We need a cross frame for the tapering rear of a cargo drone's pod, 20 a year. Heights are above ground, widths from the centre line.

The skin here is 478 wide at height 788 and runs from 570 to 1,172. Its wall is 1.8. Six lugs, 14 wide and 6 thick, are welded to your rim for the skin's screws, three a side.

An 80 mm square boom tube stands on its edge and passes through at height 944, sloping 4 degrees. Stronger frames hold it; yours steadies it. Two 25 mm stays pass through freely at 107 out, height 1,042, and two more at 181 out, height 771.

Two trays end on your front face: one 390 wide, top at 680, on beams 25 deep, and one 180 wide, top at 822, level with a 50 wide antenna shelf on your rear face. Winches on the lower tray pull your end up with 700 N. All these joints are welded. Cables need a way through.

Everything fixed to this frame is welded to it, so I cut it by laser from 3 mm 6061-T6 plate and prime it after welding. The load is small: 700 N spread over the lower tray's width.

The outline follows the skin one glue line inside its wall. A rim 31 to 35 mm wide runs round it, with cross bars only where something lands: 650 to 690 behind the lower tray and its beams, 800 to 860 for the upper one and the antenna shelf, and 1,012 to 1,132 for the upper stays. An upright 140 wide carries the boom. The windows between them let the lower stays and the cables through.

The boom's hole is an 82 mm square turned by 45 degrees. The tube lies in its lower V, which centres it, and weld fills the rest. The upper stays get 28.5 mm holes, since they pass at a slant. Notches in the rim, 14.2 wide, locate the lugs. One hole of 100 and four of 36 are cut in the bars.

CAD program (CadQuery, mm):

```python
"""Bay frame, drawn lying flat: x is the width to the craft's left, y the height above ground, and z runs forward from the rear face."""

import math
import cadquery as cq

POD = [  # x, half width, belly, top, height of the widest line
    (-2120, 86, 834, 986, 906), (-1950, 124, 772, 1049, 868), (-1750, 186, 664, 1122, 822),
    (-1550, 257, 540, 1188, 778), (-1350, 324, 448, 1244, 746), (-1100, 386, 410, 1299, 739),
    (-850, 424, 423, 1342, 772), (-600, 440, 446, 1369, 842), (-300, 432, 473, 1382, 944),
    (0, 390, 512, 1383, 1041), (200, 332, 572, 1369, 1090), (380, 246, 695, 1333, 1118),
    (500, 168, 850, 1287, 1127), (580, 102, 1020, 1240, 1130)]
POD_FULLNESS = 0.2
WALL = 1.8
COVER_WALL = 1.8
BOND = 0.13
NECK_X = POD[0][0]
BOOM_Z = 908
BOOM_SLOPE = 4
PLATE_T, RIB_T, NECK_T = 5, 3, 10
REAR_FRAME_X, BAY_FRAME_X, NECK_FRAME_X = -1160, -1603, -2004  # rear faces
BAR_W = 30
PLATE_Y = 170  # inner faces of hang plates and gear gussets
POST_Y = PLATE_Y + PLATE_T / 2
STRUT_D = 25
STRUTS = {  # the left one's ends
    "upper stay": ((NECK_FRAME_X + NECK_T, 48, 964), (REAR_FRAME_X, POST_Y, 1130))}
BOOM_TUBE = 80
BOOM_PLAY = 2  # the tube lies in the lower V of each hole; weld or filled epoxy bridges the rest
SKIN_LUG, SKIN_LUG_GAP = (14, 6, 8), 0.45  # width, thickness, end beyond the screw; tapped after welding, through the cover's jig
SHORT_LUG, LUG_BITE = 25, 3  # from foot to screw; the foot sits in a notch of the frame
COVER_SCREWS = {"tail cone": [(BAY_FRAME_X, -1, SHORT_LUG, (-62, 15, 70))]}
WINCH_TRAY_Z, AVIONICS_TRAY_Z = 680, 822


def cos(degrees):
    return math.cos(math.radians(degrees))


def sin(degrees):
    return math.sin(math.radians(degrees))


def solve(function, low, high):
    """Where the function passes through zero between low and high."""
    rising = function(high) > function(low)
    for _ in range(40):
        middle = (low + high) / 2
        low, high = (low, middle) if (function(middle) > 0) == rising else (middle, high)
    return low


def row(rows, x):
    """The sizes at x, on smooth curves through the rows."""
    def slope(k, i):
        near = [rows[j] for j in (k - 1, k + 1) if 0 <= j < len(rows)]
        rates = [(r[i] - rows[k][i]) / (r[0] - rows[k][0]) for r in near]
        weights = [1 / abs(r[0] - rows[k][0]) for r in near]
        return 0 if 0 in rates else sum(r * w for r, w in zip(rates, weights)) / sum(weights)

    k = min(max(sum(r[0] <= x for r in rows) - 1, 0), len(rows) - 2)
    a, b = rows[k], rows[k + 1]
    step = b[0] - a[0]
    t = (x - a[0]) / step
    return [a[i] + t * t * (3 - 2 * t) * (b[i] - a[i]) + step * t * (1 - t) * ((1 - t) * slope(k, i) - t * slope(k + 1, i))
            for i in range(1, len(a))]


def pod(x, turn):
    """A point of the pod's egg-shaped section: turn 0 on the left side's widest line, 90 on top."""
    half, belly, top, widest = row(POD, x)
    full = 1 + POD_FULLNESS * (cos(turn) * sin(turn)) ** 2
    rise = sin(turn) * full
    return cq.Vector(x, half * cos(turn) * full, widest + (top - belly) / 2 * rise + ((top + belly) / 2 - widest) * rise ** 2)


def normal(x, turn):
    """The outward normal of the pod's surface."""
    way = (pod(x + 0.5, turn) - pod(x - 0.5, turn)).cross(pod(x, turn + 0.01) - pod(x, turn - 0.01)).normalized()
    return way if way.dot(pod(x, turn) - pod(x, turn + 180)) > 0 else -way


def inset(x, turn, depth):
    """The point that lies depth under the pod's surface, within the same section."""
    out = normal(x, turn)
    way = cq.Vector(0, out.y, out.z)
    return pod(x, turn) - way * (depth / way.dot(out))


def lug_place(face, side, reach, turn):
    """Where a lug lies under the skin with its foot in a frame's edge; z is its screw's axis."""
    def place(a):
        forward = cq.Vector(1, 0, 0)
        out = normal(a, turn)
        along = (forward - out * out.x).normalized()
        out = (out + along * normal(a - side * reach / 2, turn).dot(along)).normalized()
        return cq.Plane(origin=pod(a, turn) - out * (COVER_WALL + SKIN_LUG_GAP), xDir=(forward - out * out.x) * side, normal=out)

    return place(solve(lambda a: place(a).toWorldCoords((-reach, 0, -SKIN_LUG[1] / 2)).x - face + side * LUG_BITE,
                       face, face + 2 * side * reach))


def both_sides(points):
    return [*points, *[(-p[0], *p[1:]) for p in points[::-1] if p[0]]]


def section(x, thickness, depth, turns):
    """Points round a plate that stands from x to x + thickness, one glue line inside the skin."""
    middle = x + thickness / 2
    return [inset(middle, t, depth + BOND + abs(normal(middle, t).x) * thickness / 2) for t in turns]


def pod_outline(x, thickness, depth=COVER_WALL):
    """A closed outline of arcs, each through three neighbouring points."""
    points = [(p.y, p.z) for p in section(x, thickness, depth, range(0, 360, 5 if depth < 10 else 15))]
    ring = [*points, points[0]]
    outline = cq.Workplane("XY").moveTo(*ring[0])
    for k in range(0, len(points), 2):
        outline = outline.threePointArc(ring[k + 1], ring[k + 2])
    return outline.close()


def boom_height(x):
    return BOOM_Z + (x - NECK_X) * sin(BOOM_SLOPE) / cos(BOOM_SLOPE)


def windows(x, ring_width, bars):
    """What a frame's ring and its bars (middle and size of each) leave open."""
    body = pod_outline(x, 0, WALL + ring_width).extrude(RIB_T)
    for y, z, width, height in bars:
        body = body.cut(cq.Workplane("XY").moveTo(y, z).rect(width, height).extrude(RIB_T))
    return body.solids().filter(lambda solid: solid.Volume() > 2000 * RIB_T)


def lug_notch(lug, reach):
    """A notch in the frame, which locates a cover's lug for welding."""
    width, thickness, _ = SKIN_LUG
    out = cq.Vector(lug.zDir.y, lug.zDir.z, 0).normalized()
    feet = [lug.toWorldCoords((x - reach, 0, -thickness - 0.15)) for x in (0, 2 * LUG_BITE)]
    floor = min((cq.Vector(p.y, p.z, 0) for p in feet), key=out.dot)
    plane = cq.Plane(origin=floor, xDir=out, normal=(0, 0, 1))
    return cq.Workplane(plane).box(20, width + 0.2, RIB_T, centered=(False, True, False))


x = BAY_FRAME_X + RIB_T / 2
rear, front = (cq.Vector(*end) for end in STRUTS["upper stay"])
stay = rear + (front - rear) * ((x - rear.x) / (front.x - rear.x))
bars = [(0, WINCH_TRAY_Z - 10, 600, 40), (0, AVIONICS_TRAY_Z + 8, 600, 60), (0, boom_height(x) + 40, 140, 300), (0, stay.z + 30, 600, 120)]

part = pod_outline(BAY_FRAME_X, RIB_T).extrude(RIB_T).cut(windows(BAY_FRAME_X, BAR_W, bars))

# the tube slopes through the frame
drop = 0.05 + RIB_T / 2 * sin(BOOM_SLOPE) + 0.15
boom_hole = (
    cq.Workplane("XY")
    .moveTo(0, boom_height(x) + BOOM_PLAY * sin(45) - drop)
    .polygon(4, (BOOM_TUBE + BOOM_PLAY) * math.sqrt(2))
    .extrude(RIB_T)
)
part = part.cut(boom_hole)

for points, diameter in [
    (both_sides([(stay.y, stay.z)]), STRUT_D + 3.5),
    ([(0, 1085)], 100),
    (both_sides([(130, AVIONICS_TRAY_Z + 8), (185, AVIONICS_TRAY_Z + 8)]), 36),
]:
    part = part.cut(cq.Workplane("XY").pushPoints(points).circle(diameter / 2).extrude(RIB_T))

for face, side, reach, turns in COVER_SCREWS["tail cone"]:
    for turn in [*turns, *[180 - t for t in turns]]:
        part = part.cut(lug_notch(lug_place(face, side, reach, turn), reach))

result = part
```
